- The finger grip of a screw that fastens a removable flask holder to a shaker's platform, without tools.
- It holds a bought M5 x 25 hexagon bolt, with a head 8 mm across flats and 3.5 mm high.
- Datum: the seat, a flat metal ring 14 mm outside with a 6 mm bore. The head presses on this ring.
- The bolt must fill a threaded bush that lies from 4.6 to 9.6 mm below the seat.
- Beside it, the holder's wall stands 17 mm from the screw's axis and rises 18 mm above the seat. Fingers must reach the grip past this wall.
- Fingers tighten it with up to 0.6 N m. The bolt then pulls with about 0.6 / (0.2 x 0.005) = 600 N.
- Spilt culture medium, detergent and 70% ethanol; 5 to 40 °C.
- Quantity: 6,000 a year.

Fingers need a grip that reaches above the holder's wall, while the force belongs down at the seat. The head therefore has a long neck with a 22 mm grip on top. The grip spans 11.5 to 22.5 mm above the seat, so its top stands over 4 mm higher than the wall, and its side clears the wall by over 6 mm. At 0.6 N m the fingers push with 0.6 / 0.011 = 55 N in all at the rim, which has 36 notches against slipping.

The head is moulded round the bolt, whose hexagon passes on the torque. The bolt's head starts 15 mm above the seat, so 10 mm of thread stands out and fills the bush. Under the hexagon the plastic carries 600 / 36 mm² = 17 MPa, which suits glass-filled PA6.

A solid 22 mm grip would sink as it cools. An 8 mm deep ring-shaped hollow, open below, leaves a skirt of about 2.2 mm. Neck and skirt are drafted so that they leave the mould.

CAD program (build123d, mm):

```python
"""Thumbscrew head."""

from build123d import *

THUMB_D, THUMB_H, NECK_D, NECK_H, THUMB_BOLT_Z = 22, 22.5, 14, 11.5, 15
BELOW = (Align.CENTER, Align.CENTER, Align.MIN)
CUT = Mode.SUBTRACT


def outline(points):
    """A closed outline; a third number rounds that corner."""
    with BuildSketch() as sketch:
        Polygon([p[:2] for p in points], align=None)
        for x, y, *radius in points:
            if radius:
                fillet(sketch.vertices().sort_by_distance((x, y, 0))[0], radius[0])
    return sketch.sketch


def turned(points, mode=Mode.ADD, place=Pos()):
    revolve(place * (Plane.XZ * outline(points)), Axis.Z.located(place), mode=mode)


def rod(diameter, low, high, at=((0, 0),), mode=Mode.ADD):
    with Locations([(x, y, low) for x, y in at]):
        Cylinder(diameter / 2, high - low, align=BELOW, mode=mode)


def block(length, width, low, high, at=((0, 0),), mode=Mode.ADD, radius=0, taper=0):
    with BuildSketch(Plane.XY.offset(low)) as sketch, Locations(list(at)):
        RectangleRounded(length, width, radius) if radius else Rectangle(length, width)
    extrude(sketch.sketch, high - low, taper=taper, mode=mode)


def hexagon(flats, low, high, mode=Mode.ADD):
    with BuildSketch(Plane.XY.offset(low)) as section:
        RegularPolygon(flats / 2, 6, major_radius=False)
    extrude(section.sketch, high - low, mode=mode)


def make_thumbscrew_bolt():
    with BuildPart() as bolt:
        hexagon(8, 0, 3.5)
        rod(5, -25, 0)
    return bolt.part


head, neck = THUMB_D / 2, NECK_D / 2
with BuildPart() as knob:
    turned([(0, 0), (neck - 0.4, 0), (neck, THUMB_H - 3, 0.6), (head - 2.5, THUMB_H - 3, 0.6), (head - 2.2, NECK_H),
            (head, NECK_H), (head - 0.2, THUMB_H - 2), (head - 1.5, THUMB_H), (0, THUMB_H)])
    with BuildSketch(Plane.XY.offset(NECK_H)), PolarLocations(head, 36):
        RegularPolygon(0.5, 4)
    extrude(amount=THUMB_H - NECK_H, taper=-1, mode=CUT)
    block(THUMB_D, 1, THUMB_H - 0.3, THUMB_H, [(0, 3.5 * k) for k in range(-2, 3)], CUT)
    add(Pos(0, 0, THUMB_BOLT_Z) * make_thumbscrew_bolt(), mode=CUT)

result = knob.part
```
